Each leg of a small rover is swung by a gearmotor through one pair of spur gears. This is the driving gear, four a year.

Distances are from the motor's mounting face, along its shaft.
- The shaft is 6 mm with a flat 2.5 mm from its axis, and ends at 21 mm. The flat starts at 7 mm.
- The motor's 12 mm pilot reaches 6 mm. A housing wall stands at 22.5 mm, and the room around the shaft is 27 mm across.
- The driven gear is aluminium: 60 teeth, module 1, 20 degree pressure angle, with its teeth from 9 to 14 mm. The shafts are 40 mm apart.
- Peak torque at the driven gear is 3.6 N m, in both directions, at up to 10 rpm.
- Greased and enclosed. The gear must come off the motor for repair.

Centres of 40 mm with a 60-tooth gear of module 1 leave 20 teeth here. The ratio is 3, so this gear carries 1.2 N m, and its teeth see 1.2 / 0.010 = 120 N.

Its teeth engage three times as often as the big gear's, so I use C45 steel against the aluminium. On the 5 mm of shared face the root stress is about 120 / (5 x 1 x 0.32) = 75 MPa, well inside what the steel stands. The blank is turned, the D-bore broached, and the teeth hobbed on that bore so that they run true to it. They are cut 0.06 mm thin for backlash.

The toothed part is 7 mm wide, from 8 to 15 mm, and overlaps its partner by 1 mm at each side. A 12 mm hub runs on to 21.5 mm, 1 mm from the wall. It holds an M3 set screw that bears on the flat. The D-shape takes the torque; the screw only keeps the gear on.

The part in CadQuery (millimetres):

```python
"""Hip pinion. The motor's mounting face lies at z = -27.5, and its shaft points to +z."""

from math import acos, cos, degrees, pi, radians, sin, sqrt, tan
import cadquery as cq

M3 = 3
LEAD_IN = 0.4
PLAY = 0.2  # takes the narrow end of the bore's lead-in cone inside the flat
MODULE = 1
PINION_TEETH = 20
BACKLASH = 0.06
PINION_Z, PINION_HUB_D, PINION_END, PINION_SCREW_Z = (-19.5, -12.5), 12, -6, -9.2
HIP_SHAFT_D = 6
SHAFT_FLAT = 0.5
PINION_FLAT = HIP_SHAFT_D / 2 - SHAFT_FLAT + 0.02


def polar(r, angle):
    return r * cos(radians(angle)), r * sin(radians(angle))


def sink(d, mouth, z, out=1):
    """A 90 degree countersink from the hole d to the diameter mouth, in the face at z that looks along out."""
    depth = (mouth - d) / 2
    return cq.Workplane(obj=cq.Solid.makeCone(mouth / 2, d / 2, depth, cq.Vector(0, 0, z), cq.Vector(0, 0, -out)))


def involute(teeth, z):
    """What the hob leaves at height z: 20 degree teeth, the first on +x. The turned blank gives their tips."""
    pitch_r = MODULE * teeth / 2
    base_r, root_r, tip_r = pitch_r * cos(radians(20)), pitch_r - 1.25 * MODULE, pitch_r + 1.1 * MODULE
    unrolled = lambda r: tan(acos(min(base_r / r, 1))) - acos(min(base_r / r, 1))
    half = lambda r: degrees((pi * MODULE / 2 - BACKLASH) / (2 * pitch_r) + unrolled(pitch_r) - unrolled(r))
    radii = [root_r + (tip_r - root_r) * k / 5 for k in range(6)]
    step = 360 / teeth
    outline = cq.Workplane("XY", origin=(0, 0, z)).moveTo(*polar(root_r, -half(root_r)))
    for k in range(teeth):
        at = 360 * k / teeth
        rising = [polar(r, at - half(r)) for r in radii]
        falling = [polar(r, at + half(r)) for r in reversed(radii)]
        outline = (
            outline.spline(rising[1:], includeCurrent=True)
            .threePointArc(polar(tip_r, at), falling[0])
            .spline(falling[1:], includeCurrent=True)
            .threePointArc(polar(root_r, at + step / 2), polar(root_r, at + step - half(root_r)))
        )
    return outline.close()


def d_hole(d, flat, z0, z1):
    """The hole for a motor's D-shaft, with its flat toward +x."""
    y = sqrt((d / 2) ** 2 - flat**2)
    return (
        cq.Workplane("XY", origin=(0, 0, z0))
        .moveTo(flat, y)
        .threePointArc((-d / 2, 0), (flat, -y))
        .close()
        .extrude(z1 - z0)
    )


C = 2 * LEAD_IN  # what a lead-in takes off a diameter
PINION_TIP_D = MODULE * (PINION_TEETH + 2)
PINION_INNER = [(PINION_TIP_D - C, PINION_Z[0]), (PINION_TIP_D, PINION_Z[0] + LEAD_IN)]
PINION_OUTER = [(PINION_TIP_D, PINION_Z[1] - LEAD_IN), (PINION_TIP_D - C, PINION_Z[1]), (PINION_HUB_D, PINION_Z[1]),
                (PINION_HUB_D, PINION_END - LEAD_IN), (PINION_HUB_D - C, PINION_END)]


def turned(outline):
    """A round piece, from the (diameter, z) corners of its half section."""
    points = [(0, outline[0][1]), *outline, (0, outline[-1][1])]
    return (
        cq.Workplane("XZ")
        .polyline([(d / 2, z) for d, z in points])
        .close()
        .revolve(360, (0, 0, 0), (0, 1, 0))
    )


part = turned(PINION_INNER + PINION_OUTER)
part = part.intersect(involute(PINION_TEETH, PINION_Z[0]).extrude(PINION_END - PINION_Z[0]))
# the bore has the flat of the motor's shaft; the set screw only keeps it on
part = part.cut(d_hole(HIP_SHAFT_D, PINION_FLAT, PINION_Z[0], PINION_END))
part = part.cut(sink(2 * PINION_FLAT - PLAY, HIP_SHAFT_D + 2 * LEAD_IN, PINION_Z[0], -1))
part = part.cut(cq.Workplane("YZ", origin=(0, 0, PINION_SCREW_Z)).circle(M3 / 2).extrude(PINION_HUB_D))

result = part
```
